Service staff will remove this shell first when the screen's computer fails, so it must come off from outside with a hand tool. It closes the back of the bridge that joins a delivery robot's two pillars.

With z from the floor and the rear at +y, the front shell ends at y 36; its roof there is at z 1,201 and its arched underside at z 1,058. From x ±128 the roof slopes down to z 1,171 at x ±187, its bends rounded 60 and 30 mm, and runs level from there. Pillar covers, their tops at z 1,170, close both ends at x ±200. The pillars' inner faces, at x ±180, end at z 1,003 and must run on smoothly into the arch. They are flat to y ±54, then curve outward on a 48 mm radius and reach x ±200 at y ±93.

Inside, a steel crossbar presents its rear face at y 62, with M4 threads at x ±122, z 1,126 and 1,146. Two speakers on it, 68 × 30, are centred at x ±56, z 1,136 and reach back to y 82. Stay within y 110. The shell carries no load beyond wiping and leaning hands. 1,200 a year.

Access from behind settles the fastening: four M4 screws go straight into the crossbar's threads. The crossbar lies well inside the shell, so each screw sits in a deep round recess. Its 3 mm floor rests on the steel at y 62, and the clamping force does not bend the back wall.

The shell is moulded in PC-ABS, 3 mm thick, and drawn along y. Recesses and sound slots lie along that pull, so the tool needs no slides. Roof and arch start flush with the front shell and taper 0.7° towards the back, the arch only as far as y 54: from there it curves up as the pillars' faces curve outward, to z 1,084 at the back. The back wall stands at y 96. That leaves 11 mm between the speakers and the inside of the wall.

Each speaker has eight upright slots, 3 × 26 mm at 7 mm pitch. The arch turns up from the pillars' faces round 55 mm corners. The ends are left open for the pillar covers.

The part in FreeCAD (millimetres):

```python
"""Bridge rear."""

import math
import FreeCAD as App
import Part
from FreeCAD import Vector

SIDES = (1, -1)
BACK = Vector(0, 1, 0)
CLEAR = {3: 3.4, 4: 4.5, 5: 5.5, 6: 6.6}  # ISO 273 clearance holes


def mirrored(points):
    return [(s * x, y) for s in SIDES for x, y in points]


WALL, SEAM, DRAFT = 3, 0.6, 0.7
CUP_D = 9.5  # recess for a screw's head
BASE_R = 243
WAIST_Z = 300
FLARE_R = 229.5
FLARE_Z = 600
TOP_R = 222
COVER_TOP_Z = 1170
EDGE_X, LINER_X, LINER_FLAT = 200, 180, 54
BRIDGE_Z = 1003
BRIDGE_TOP_Z, BRIDGE_Y, BRIDGE_SPLIT_Y, BRIDGE_EDGE_R, ARCH_R = 1201, 96, 36, 16, 55
SHOULDER_XS = (128, 187)
REAR_SCREWS = mirrored([(122, 1126), (122, 1146)])
SPEAKER_X = 56
SPEAKER_Z = 1136
CROSSBAR_Y = 62


def peg(point, way, d, length, draft=DRAFT):
    """A drafted round pin, boss or hole: d across at point, growing along way."""
    return Part.makeCone(d / 2, d / 2 + length * math.tan(math.radians(draft)), length, point, way)


def bores(y, points, d, depth):
    """Holes of one size from the x-z plane at y, towards the front."""
    return [Part.makeCylinder(d / 2, depth, Vector(x, y, z), -BACK) for x, z in points]


def slot(x, y, z, length, width, depth):
    """An upright slot centred on x and z, from y towards the back."""
    r, h = width / 2, (length - width) / 2
    a, b = Vector(x - r, y, z + h), Vector(x + r, y, z + h)
    c, d = Vector(x + r, y, z - h), Vector(x - r, y, z - h)
    wire = Part.Wire([
        Part.Arc(a, Vector(x, y, z + h + r), b).toShape(),
        Part.LineSegment(b, c).toShape(),
        Part.Arc(c, Vector(x, y, z - h - r), d).toShape(),
        Part.LineSegment(d, a).toShape(),
    ])
    return Part.Face(wire).extrude(BACK * depth)


LEAN = (FLARE_R - TOP_R) / (COVER_TOP_Z - FLARE_Z)


def hull_radius(z):
    flare = BASE_R - FLARE_R - LEAN * (FLARE_Z - WAIST_Z)
    return FLARE_R - LEAN * (z - FLARE_Z) + flare * (max(FLARE_Z - z, 0) / (FLARE_Z - WAIST_Z)) ** 2


def arch(inset):
    """The opening under the bridge: the section of the pillars' inner faces, carried round two corners and across."""
    run = math.sqrt((hull_radius(BRIDGE_Z) - WALL - SEAM) ** 2 - EDGE_X ** 2) - LINER_FLAT
    radius = (run ** 2 + (EDGE_X - LINER_X) ** 2) / (2 * (EDGE_X - LINER_X)) - inset
    corner_x, crown = LINER_X - ARCH_R, ARCH_R + inset
    slope = math.radians(DRAFT)
    origin = Vector(corner_x, 0, BRIDGE_Z)
    halves = []
    for s in SIDES:
        knee_y = s * LINER_FLAT
        knee_z = crown + abs(knee_y - BRIDGE_SPLIT_Y) * math.tan(slope)
        centre = origin + Vector(0, knee_y - s * radius * math.sin(slope), knee_z + radius * math.cos(slope))
        knee, middle, end = [
            centre + Vector(0, s * math.sin(a), -math.cos(a)) * radius
            for a in (slope, slope + math.radians(35), slope + math.radians(70))
        ]
        a = slope + math.radians(70)
        tip = end + Vector(0, s * math.cos(a), math.sin(a)) * 15
        foot = Vector(corner_x, tip.y, BRIDGE_Z)
        halves.append([
            Part.LineSegment(origin + Vector(0, BRIDGE_SPLIT_Y, crown), knee).toShape(),
            Part.Arc(knee, middle, end).toShape(),
            Part.LineSegment(end, tip).toShape(),
            Part.LineSegment(tip, foot).toShape(),
            Part.LineSegment(foot, origin).toShape(),
        ])
    section = Part.Face(Part.Wire(halves[0] + halves[1][::-1]))
    corner = section.revolve(origin, BACK, 120)
    across = section.extrude(Vector(-2 * corner_x, 0, 0))
    return across.multiFuse([corner, corner.mirror(Vector(0, 0, 0), Vector(1, 0, 0))]).removeSplitter()


def outline(inset, y, shrink):
    """The bridge's outline at y, with its rounded shoulders, drawn in by shrink."""
    top, low = BRIDGE_TOP_Z - inset, COVER_TOP_Z + 1 - inset
    turn = math.atan2(top - low, SHOULDER_XS[1] - SHOULDER_XS[0])

    def bend(x, z, r):
        """Start, middle and end of the arc at a corner; r is negative for a hollow one."""
        cx, cz = x - r * math.tan(turn / 2), z - r
        return [(cx + (r - shrink) * math.sin(a), cz + (r - shrink) * math.cos(a)) for a in (0, turn / 2, turn)]

    half = bend(SHOULDER_XS[0] - inset / 4, top, 60 - inset)
    half += bend(SHOULDER_XS[1] - inset / 4, low, -(30 + inset))[::-1]
    half += [(EDGE_X + 30 - shrink, low - shrink), (EDGE_X + 30 - shrink, BRIDGE_Z - 5 + shrink)]
    p = [Vector(x, y, z) for x, z in half + [(-x, z) for x, z in half[::-1]]]
    edges = []
    for i in (0, 2, 3, 5, 6, 7, 8, 9, 10, 12, 13, 15):
        if i in (0, 3, 10, 13):
            edges.append(Part.Arc(p[i], p[i + 1], p[i + 2]).toShape())
        else:
            edges.append(Part.LineSegment(p[i], p[(i + 1) % 16]).toShape())
    return Part.Wire(edges)


def bridge_body(inset, way):
    """The bridge in front of its seam (way -1) or behind it (way 1), run on past both covers."""
    low = COVER_TOP_Z + 1 - inset
    end_y = way * (BRIDGE_Y - inset)
    shrink = abs(end_y - BRIDGE_SPLIT_Y) * math.tan(math.radians(DRAFT))
    body = Part.makeLoft([outline(inset, BRIDGE_SPLIT_Y, 0), outline(inset, end_y, shrink)], True, True)
    rim = [e for e in body.Edges if abs(e.CenterOfMass.y - end_y) < 0.1 and e.CenterOfMass.z > low - 5]
    body = body.makeFillet(BRIDGE_EDGE_R - inset, rim)
    body = body.common(Part.makeBox(600, 600, 600, Vector(-300, -300, BRIDGE_Z + 0.1)))
    body = body.cut(arch(inset))
    if way > 0:
        for x, z in REAR_SCREWS:
            body = body.cut(peg(Vector(x, CROSSBAR_Y + WALL - inset, z), BACK, CUP_D + 1.4 * inset, 40, 1))
    return body.removeSplitter()


def bridge_shell(way):
    width = 2 * EDGE_X - SEAM
    room = Part.makeBox(width, 4 * BRIDGE_Y, 2 * BRIDGE_TOP_Z, Vector(-width / 2, -2 * BRIDGE_Y, 0))
    return bridge_body(0, way).common(room).cut(bridge_body(WALL, way)).removeSplitter()


rear = bridge_shell(1)
slots = [  # sound slots
    slot(x + 7 * (i - 3.5), BRIDGE_Y - WALL, z, 26, 3, WALL)
    for x, z in mirrored([(SPEAKER_X, SPEAKER_Z)])
    for i in range(8)
]
for tool in slots + bores(CROSSBAR_Y + WALL, REAR_SCREWS, CLEAR[4], WALL):
    rear = rear.cut(tool)

result = rear.removeSplitter()
Part.show(result)
```
